Live solder tails under a battery's circuit board need an insulating cover between them and a steel plate 3.8 mm below the board. The board is 40 x 99.5 mm with 5 mm corner radii. From its front edge and centre line, the tails reach 6.3 mm either side, at 9.3 and 12.3 mm back, and project 1.6 mm. Four standoffs of 4.2 mm diameter stand 16 mm either side, at 7.25 and 94.75 mm. Two adhesive pads, 8 mm wide and 2 mm thick, lie along the centre line from 14 to 88 mm, and a shrunk tube pulls the cover's long edges up to the board from 12.5 to 89.5 mm. Flame-retardant material is required, for 50,000 batteries a year.

A thin film is enough, because the pads and the tube give it its shape. I use 0.2 mm flame-retardant polycarbonate, die cut to the board's outline with 5 mm corners.

The film bows across the board on a 101 mm inside radius, from the board's edges to 2 mm below it at the centre. At the outermost tails it is 1.8 mm down, so it clears their 1.6 mm projection by about 0.2 mm. Its lowest face is 2.2 mm below the board, which leaves 1.6 mm to the steel plate for the tube and some air.

Four 5 mm holes clear the standoffs by 0.4 mm all round. The front tails lie ahead of the tube, so there the film must hold its bow by its own stiffness. That is the place to check on samples.

CAD program (OpenSCAD, mm):

```openscad
// Under sheet, drawn as bowed.
//
// The origin is at the board's centre, 5 mm below its underside, with the front edge towards -Y.
// BOARD_FRONT, BOARD_Y, CELL_Y and SCREW_XY count from a line 10 mm ahead of the board's front edge.

$fn = 96;

BOARD_W = 40;
BOARD_L = 99.5;
BOARD_R = 5;
BOARD_FRONT = 10;
BOARD_Y = BOARD_FRONT + BOARD_L / 2;
CELL_Y = 61;  // the standoffs' middle, and their spacing across and along
SCREW_DX = 32;
SCREW_DY = 87.5;
SCREW_XY = [for (j = [-1, 1], i = [-1, 1]) [i * SCREW_DX / 2, CELL_Y + j * SCREW_DY / 2]];
STANDOFF_L = 5;
FILM_T = 0.2;
PAD_T = 2;
SHEET_HOLE_D = 5;
BOW_R = (pow(BOARD_W / 2, 2) + pow(PAD_T, 2)) / (2 * PAD_T);
BOW_Z = STANDOFF_L - PAD_T + BOW_R;  // the bow's centre
BOW_FN = 720;

module bow() {
    rotate([90, 0, 0])
        linear_extrude(height = 2 * BOARD_L, center = true)
            translate([0, BOW_Z])
                difference() {
                    circle(r = BOW_R + FILM_T, $fn = BOW_FN);
                    circle(r = BOW_R, $fn = BOW_FN);
                }
}

module outline() {
    difference() {
        offset(r = BOARD_R)
            square([BOARD_W - 2 * BOARD_R, BOARD_L - 2 * BOARD_R], center = true);
        for (p = SCREW_XY)
            translate([p[0], p[1] - BOARD_Y])
                circle(d = SHEET_HOLE_D);
    }
}

module sheet() {
    intersection() {
        linear_extrude(height = 2 * STANDOFF_L)
            outline();
        bow();
    }
}

sheet();
```
